Inside a self-centring chuck, one ring turns the key's motion into equal travel of four jaws. Heights are forward from the plane of the pinion axes.
- It turns on a 97.97 mm hub in a 152 mm pocket, between a boss at 13.5 mm and the pocket floor at 34.5 mm.
- Jaw teeth reach back to 29.9 mm. They are crescents 4.4 mm thick at 9 mm pitch, with flanks of 44 and 80 mm radius, and each jaw's stand a quarter pitch beyond the last.
- Two pinions mesh with it from behind, one driving at a time: ten straight bevel teeth, module 3, 30° pressure angle, between 53 and 75 mm from the axis, ratio 5 to 1.
- Torque up to 800 N m; each jaw pushes back with 9 kN.
- Jaws must stay put when the key is removed.
- It spins with the chuck at 3,000 rpm, balanced to G6.3, in grease with some coolant and chips.
- 2,000 a year.

Both faces of this ring work: a spiral in front and a crown of 50 bevel teeth behind. Both need hard flanks over a tough core, so I take 16MnCr5, case hardened to 58 HRC. A forged ring is turned, the spiral and teeth are milled, and spiral and bore are ground after hardening.

The spiral wall is 4.4 mm thick, which leaves a 4.6 mm groove and 0.2 mm of play for the jaw teeth. It runs 1,040°, nearly three turns, from 49 to 75 mm radius. At the inner end the lead angle is atan(9 / (2π × 49)) = 1.7°, low enough for friction to hold the jaws.

The ring is 150 mm across with a 98 mm bore, giving 0.03 mm of play on the hub. It has 0.1 mm of end play at each side. A spiral is never balanced by itself, so five 5 mm holes, 17.5 mm deep, are drilled into the rim on one side.

The model, in FreeCAD:

```python
"""Scroll."""

from math import atan2, cos, hypot, pi, radians, sin, tan
import FreeCAD as App
import Part
from FreeCAD import Vector

SPLIT = 53.5
HUB_END = 40
EDGE = 0.5
HUB_D = 98
POCKET_FLOOR = 19
BOSS_H = SPLIT - HUB_END
SLOT_DEPTH = 24
PINION_ANGLES = (135, 315)
MODULE = 3
PINION_TEETH = 10
CROWN_TEETH = 50
TEETH_FROM = 53
PRESSURE_ANGLE, SHIFT = radians(30), 0.9  # both spare the roots and flanks of so few teeth
CROWN_ADDENDUM, BACKLASH, CROWN_ROOT_R = 1.85, 0.2, 1
CONE_L, PINION_CONE = MODULE * hypot(PINION_TEETH, CROWN_TEETH) / 2, atan2(PINION_TEETH, CROWN_TEETH)
CROWN_CONE = pi / 2 - PINION_CONE
CROWN_HALF_GAP = (pi * MODULE + BACKLASH) / 4 + SHIFT * tan(PRESSURE_ANGLE)
CROWN_TIP_SLOPE = tan(PINION_CONE + atan2(-CROWN_ADDENDUM, CONE_L))
SCROLL_D, SCROLL_PITCH, SPIRAL_W, END_PLAY = 150, 9, 4.4, 0.2
SPIRAL_FROM, SPIRAL_SWEEP, SPIRAL_STEP = 49, 1040, 40
SCROLL_BALANCE_D, SCROLL_BALANCE_DEPTH, SCROLL_BALANCE_Z = 5, 17.5, 24.5  # holes in the rim offset the spiral
SCROLL_BALANCE_ANGLES = [PINION_ANGLES[0] + (i + 0.5) * 360 / CROWN_TEETH for i in range(5, 10)]  # each under a bevel tooth
SCROLL_FRONT, SCROLL_BACK = SPLIT - POCKET_FLOOR - END_PLAY / 2, BOSS_H + END_PLAY / 2
SPIRAL_FLOOR = SPLIT - SLOT_DEPTH


def polar(r, angle, z=0):
    return Vector(r * cos(radians(angle)), r * sin(radians(angle)), z)


def radial(angle, r, z):
    """A placement at this radius and height, with its z outward at this angle."""
    return App.Placement(polar(r, angle, z), App.Rotation(Vector(0, 0, 1), polar(1, angle)))


def turned(profile):
    points = [Vector(r, 0, z) for r, z in profile]
    face = Part.Face(Part.makePolygon(points + points[:1]))
    return face.revolve(Vector(0, 0, 0), Vector(0, 0, 1), 360)


def blind_hole(drill_d, drill_depth, point):
    """A hole down from z = 0 that ends in the drill's point; it starts 1 mm higher, to clear a round surface."""
    r = drill_d / 2
    return turned([(0, 1), (r, 1), (r, -drill_depth), (0, -drill_depth - r / tan(radians(point / 2)))])


def crown_gap(k):
    """The gap's right flank and the height of its root, at k times the cone's length; the flanks are flat."""
    vee = -k * CROWN_HALF_GAP / tan(PRESSURE_ANGLE)
    centre = vee + CROWN_ROOT_R / sin(PRESSURE_ANGLE)
    flank = [((y - vee) * tan(PRESSURE_ANGLE), y) for y in (centre - CROWN_ROOT_R * sin(PRESSURE_ANGLE), MODULE)]
    return flank, centre - CROWN_ROOT_R


def tooth_gap(section, cone):
    """One gap of a straight bevel gear about z, with its apex at the origin."""
    along = Vector(sin(cone), 0, cos(cone))
    up = Vector(cos(cone), 0, -sin(cone))
    wires = []
    for k in ((TEETH_FROM - 1) / CONE_L, 1.03):
        flank, root = section(k)
        origin = along * (CONE_L * k)
        right = [origin + Vector(0, -x, 0) + up * y for x, y in flank]
        left = [origin + Vector(0, x, 0) + up * y for x, y in flank]
        right_flank, left_flank = Part.BSplineCurve(), Part.BSplineCurve()
        right_flank.interpolate(right)
        left_flank.interpolate(left)
        wires.append(Part.Wire([
            right_flank.toShape(),
            Part.makeLine(right[-1], right[-1] + up),
            Part.makeLine(right[-1] + up, left[-1] + up),
            Part.makeLine(left[-1] + up, left[-1]),
            left_flank.toShape(),
            Part.Arc(left[0], origin + up * root, right[0]).toShape(),
        ]))
    return Part.makeLoft(wires, True, True)


def spiral(angle, offset=0):
    """A point on the middle of the scroll's thread, or offset outward from it."""
    return polar(SPIRAL_FROM + SCROLL_PITCH * angle / 360 + offset, angle, SPIRAL_FLOOR)


rim, bore = SCROLL_D / 2, HUB_D / 2
blank = turned([(bore, SPIRAL_FLOOR - 2 * EDGE), (bore + EDGE, SPIRAL_FLOOR - EDGE), (bore + EDGE, SCROLL_FRONT), (rim, SCROLL_FRONT),
                (rim, rim * CROWN_TIP_SLOPE), (TEETH_FROM, TEETH_FROM * CROWN_TIP_SLOPE),
                (TEETH_FROM, SCROLL_BACK), (bore + EDGE, SCROLL_BACK), (bore, SCROLL_BACK + EDGE)])
gap = tooth_gap(crown_gap, CROWN_CONE)

inner, outer = [[Part.Arc(*[spiral(a + SPIRAL_STEP * k, offset) for k in (0, 0.5, 1)]).toShape()
                 for a in range(0, SPIRAL_SWEEP, SPIRAL_STEP)]
                for offset in (-SPIRAL_W / 2, SPIRAL_W / 2)]
start, end = [Part.makeLine(spiral(a, -SPIRAL_W / 2), spiral(a, SPIRAL_W / 2)) for a in (0, SPIRAL_SWEEP)]
thread = Part.Face(Part.Wire(inner + [end] + outer[::-1] + [start])).extrude(Vector(0, 0, SLOT_DEPTH))
groove = Part.makeCylinder(SCROLL_D, SLOT_DEPTH, Vector(0, 0, SPIRAL_FLOOR)).cut(thread)
scroll = blank.cut(groove)

scroll = scroll.cut([gap.rotated(Vector(0, 0, 0), Vector(0, 0, 1), PINION_ANGLES[0] + i * 360 / CROWN_TEETH)
                     for i in range(CROWN_TEETH)])

hole = blind_hole(SCROLL_BALANCE_D, SCROLL_BALANCE_DEPTH, point=118)
scroll = scroll.cut([hole.transformed(radial(a, rim, SCROLL_BALANCE_Z).toMatrix()) for a in SCROLL_BALANCE_ANGLES])

result = scroll
Part.show(result)
```
